This lever carries a front caster of a delivery robot and passes part of its load back to the drive wheel. Measure x forward from the drive axle and z up from the floor.

- Pivot: a pressed shaft, 24.04 mm, at x 185, z 55.
- Caster pad: lies on top at z 120, from x 170 to 357, and bears on the lever as far as x 255; M8 screws at x 198 and 238, 6 mm dowels at 180 and 218.
- Link: a 10 mm shoulder screw with M8 thread at x −60, z 134.
- Rubber buffer: M6 stud from below at x 68, z 124.

It swings 1.9 degrees each way. The deck's underside is at z 155, and another rocker lies below the rear half, its top falling from z 120 at x −78 to 114 at x 38, and to 104 from x 54 on; the link ties it to this one, so it rises and falls with the tail, turning 3 degrees each way about x −215, z 85. There is 30 mm of width. Loads are 850 N at the caster, 315 ahead, and 500 N at the link. We need 120 a year.

The shape is a flat lever, so I cut it from 20 mm 6061-T6 plate by laser and mill only what must be true: the pad's seat, the shaft bore and the holes. The same piece serves left and right, with a seat for the shoulder screw on each face.

The tail has to live between the lower rocker and the deck, so it is 24 mm high, from z 124 to 148. At x 115 the link's 500 N act on a 175 mm arm: 87.5 N m over 20 × 24² / 6 = 1,920 mm³ is 46 MPa, well inside 6061-T6.

Towards its end the top slopes down to z 144. At 1.9 degrees the end rises about 8 mm; left at 148 it would touch the deck. Below, the gap is tightest at x 38 when both rise: the lower rocker's top goes up 13.2 mm to z 127.2, and the tail's underside 4.9 mm to 128.9, which leaves 1.7 mm.

Under the seat the plate is deep enough for M8 threads 20 mm long. The seat keeps sharp corners, and the rest of the outline is rounded to 8 mm.

The model, in OpenSCAD:

```openscad
// Front rocker. Carries a front caster; its tail reaches over the axle, and presses the drive wheel down through the shackle.

$fn = 96;
eps = 0.01;

PITCH = [[3, 0.5], [4, 0.7], [5, 0.8], [6, 1.0], [8, 1.25]];
CORE = [[3, 2.5], [4, 3.3], [5, 4.2], [6, 5.0], [8, 6.8]];
DOWEL_IN = 11;
DOWEL_TIGHT = 5.98;
DOWEL_DRILL = 5.8;
CASTER_X = 315;
CASTER_H = 120;
FRONT_PIVOT = [185, 55];
FRONT_ROCKER_T = 20;
ROCKER_R = 10;
TAIL_LOW = 124;
TAIL_HIGH = 148;
SEAT_X = [165, 255];
FRONT_ROCKER = [
    [-72, TAIL_LOW], [115, TAIL_LOW], [150, 95], [165, 35], [205, 35],
    [SEAT_X[1], 100], [SEAT_X[1], CASTER_H], [SEAT_X[0], CASTER_H],
    [SEAT_X[0], TAIL_HIGH], [35, TAIL_HIGH], [-72, 144]
];
SHACKLE_X = -60;
SHACKLE_Z = 134;
SHOULDER_SCREW = 10;
SHOULDER_THREAD = 8;
SHOULDER_SEAT = 3.5;
PAD_THREAD = 20;
// from the caster's swivel toward the axle
PAD_SCREW_X = [77, 117];
PAD_DOWEL_X = [97, 135];
SHAFT_SEAT = 24;
BUFFER_X = 68;
BUFFER_THREAD = 8;

function unit(v) = v / norm(v);

// The arc that rounds corner p, on the way from a to b.
function corner_arc(a, p, b, r) =
    let (
        u = unit(a - p),
        v = unit(b - p),
        half = acos(u * v) / 2,
        centre = p + unit(u + v) * r / sin(half),
        start = p + u * r / tan(half) - centre,
        from = atan2(start[1], start[0]),
        sweep = sign(u[1] * v[0] - u[0] * v[1]) * (180 - 2 * half),
        steps = ceil($fn * abs(sweep) / 360)
    )
    [for (i = [0:steps]) centre + r * [cos(from + sweep * i / steps), sin(from + sweep * i / steps)]];

// A blind hole up from the origin.
module bore(d, depth) {
    translate([0, 0, -eps])
        cylinder(d = d, h = depth + eps);
}

// Blind threads, drilled two pitches deeper than they are tapped.
module tapped(d, depth) {
    bore(d, depth);
    bore(lookup(d, CORE), depth + 2 * lookup(d, PITCH));
}

// Blind holes, drilled a little deeper than they are reamed.
module dowel_seat() {
    bore(DOWEL_TIGHT, DOWEL_IN + 1);
    bore(DOWEL_DRILL, DOWEL_IN + 2.5);
}

// A bore through a plate, with a lead-in on both faces.
module seat_bore(d, t) {
    cylinder(d = d, h = t + 2 * eps, center = true);
    for (side = [0, 1])
        mirror([0, 0, side])
            translate([0, 0, t / 2 - 0.5 - eps])
                cylinder(r1 = d / 2 - eps, r2 = d / 2 + 0.5 + eps, h = 0.5 + 2 * eps);
}

// The thread for the shackle's screw, with a seat on each face.
module shackle_bore(t) {
    cylinder(d = SHOULDER_THREAD, h = t + 2 * eps, center = true);
    for (side = [0, 1])
        mirror([0, 0, side])
            translate([0, 0, -t / 2])
                bore(SHOULDER_SCREW, SHOULDER_SEAT);
}

// The seat of the caster pad keeps sharp corners.
module front_rocker_outline() {
    n = len(FRONT_ROCKER);
    polygon([
        for (i = [0:n - 1])
            let (p = FRONT_ROCKER[i])
            each p[1] == CASTER_H
                ? [p]
                : corner_arc(FRONT_ROCKER[(i + n - 1) % n], p, FRONT_ROCKER[(i + 1) % n], ROCKER_R - 2)
    ]);
}

// The screws and the dowels of the caster pad.
module pad_seat() {
    for (x = PAD_SCREW_X)
        translate([CASTER_X - x, 0, CASTER_H])
            rotate([180, 0, 0])
                tapped(8, PAD_THREAD);
    for (x = PAD_DOWEL_X)
        translate([CASTER_X - x, 0, CASTER_H])
            rotate([180, 0, 0])
                dowel_seat();
}

difference() {
    rotate([90, 0, 0])
        linear_extrude(FRONT_ROCKER_T, center = true)
            front_rocker_outline();

    translate([FRONT_PIVOT[0], 0, FRONT_PIVOT[1]])
        rotate([90, 0, 0])
            seat_bore(SHAFT_SEAT, FRONT_ROCKER_T);
    translate([SHACKLE_X, 0, SHACKLE_Z])
        rotate([90, 0, 0])
            shackle_bore(FRONT_ROCKER_T);
    pad_seat();
    translate([BUFFER_X, 0, TAIL_LOW])
        tapped(6, BUFFER_THREAD);
}
```
